A thin ball bearing supports the rear of a robot joint's output inside a long internal gear. It needs something to hold its outer ring there. All depths start at the bearing's front face.

- Bearing: 37 mm outside, 4 mm wide. Its outer ring is 0.7 mm thick at the face.
- Gear around it: 100 internal teeth, module 0.4, 20°, 39.2 mm at the tips and 41 mm at the roots. The teeth run straight through, and nothing else there can locate this part.
- Planets in the same teeth end 0.35 mm ahead of the datum, and others begin at 6.8 mm.
- A 33 mm disc turns at 4.3 to 6.5 mm.
- Load: 300 N radial from tilt.
- Preload: during assembly the outer ring is pulled rearward with 20 N, from the rear only, and must stay where it then stands.
- Need: 2,000 a year.

Only the gear's teeth can locate the bearing here, so the seat is a ring with 100 matching outer teeth. They centre it on the flanks, and they offer far more bonding area than a plain ring touching the tips. It slides along the teeth until the preload is right, and retaining compound then fixes it.

The bore is 37.02 mm for a bonded bearing and leaves 1 mm of wall under the tooth roots. Behind the bearing stands a 2 mm collar with a 35.6 mm bore. It sets the bearing's depth in the seat, gives a collet something to grip, and clears the turning disc by 1.3 mm. The pull reaches the outer ring through its bond. The ring ends at 6 mm, 0.8 mm short of the next planets.

Nothing rolls or slides on it, and 300 N over 37 × 4 mm is 2 MPa, so 7075-T6 is ample. Seat and tip circle are turned from tube in one chucking. The teeth are hobbed on an arbor in that seat, so both run true to each other.

CAD program (CadQuery, mm):

```python
"""Cage bearing seat.

Its origin lies in the bearing's front face, with +z toward the rear.
"""

import math
import cadquery as cq

LEAD = 0.3
RETAINED = 0.02
CAGE_BEARING = (30, 37, 4, 32)  # 6706, preloaded back to back with the output's front bearing: the pair is rated for 8 N m of tilt
MODULE, PRESSURE_ANGLE = 0.4, 20
RING_TEETH = 100
THINNING = 0.01
TOOTH_LEAD = 0.3
SEAT_LIP_D, SEAT_LIP_T = 35.6, 2  # a collet grips this bore and draws the seat rearward to set the preload


def polar(radius, angle):
    return radius * math.cos(math.radians(angle)), radius * math.sin(math.radians(angle))


def tip_d(teeth):
    return MODULE * (teeth + 2)


def flank(teeth):
    """Three (radius, half angle) points on an involute flank, from root to tip."""
    pitch = MODULE * teeth / 2
    base = pitch * math.cos(math.radians(PRESSURE_ANGLE))
    involute = lambda r: math.tan(math.acos(base / r)) - math.acos(base / r)
    half = (math.pi * MODULE / 2 - THINNING) / (2 * pitch) + involute(pitch)
    return [(r, math.degrees(half - involute(r))) for r in (pitch - 1.25 * MODULE, pitch, pitch + MODULE)]


def tooth_gaps(teeth, height):
    """What the hob takes out of a blank, with a tooth on +x."""
    (root, root_half), (pitch, pitch_half), (tip, tip_half) = flank(teeth)
    step = 360 / teeth
    gaps = cq.Workplane("XY").circle(tip_d(teeth) / 2 + MODULE).moveTo(*polar(root, -root_half))
    for a in (k * step for k in range(teeth)):
        gaps = (
            gaps.threePointArc(polar(pitch, a - pitch_half), polar(tip, a - tip_half))
            .threePointArc(polar(tip, a), polar(tip, a + tip_half))
            .threePointArc(polar(pitch, a + pitch_half), polar(root, a + root_half))
            .threePointArc(polar(root, a + step / 2), polar(root, a + step - root_half))
        )
    return gaps.close().extrude(height)


tip, seat = tip_d(RING_TEETH) / 2, (CAGE_BEARING[1] + RETAINED) / 2
lip, lip_z = SEAT_LIP_D / 2, CAGE_BEARING[2]
back = lip_z + SEAT_LIP_T

ring = (
    cq.Workplane("XZ")
    .polyline([
        (seat, LEAD),
        (seat + LEAD, 0),
        (tip - TOOTH_LEAD, 0),
        (tip, TOOTH_LEAD),
        (tip, back),
        (lip, back),
        (lip, lip_z),
        (seat, lip_z),
    ])
    .close()
    .revolve(360, (0, 0, 0), (0, 1, 0))
    .cut(tooth_gaps(RING_TEETH, back))
)

result = ring
```
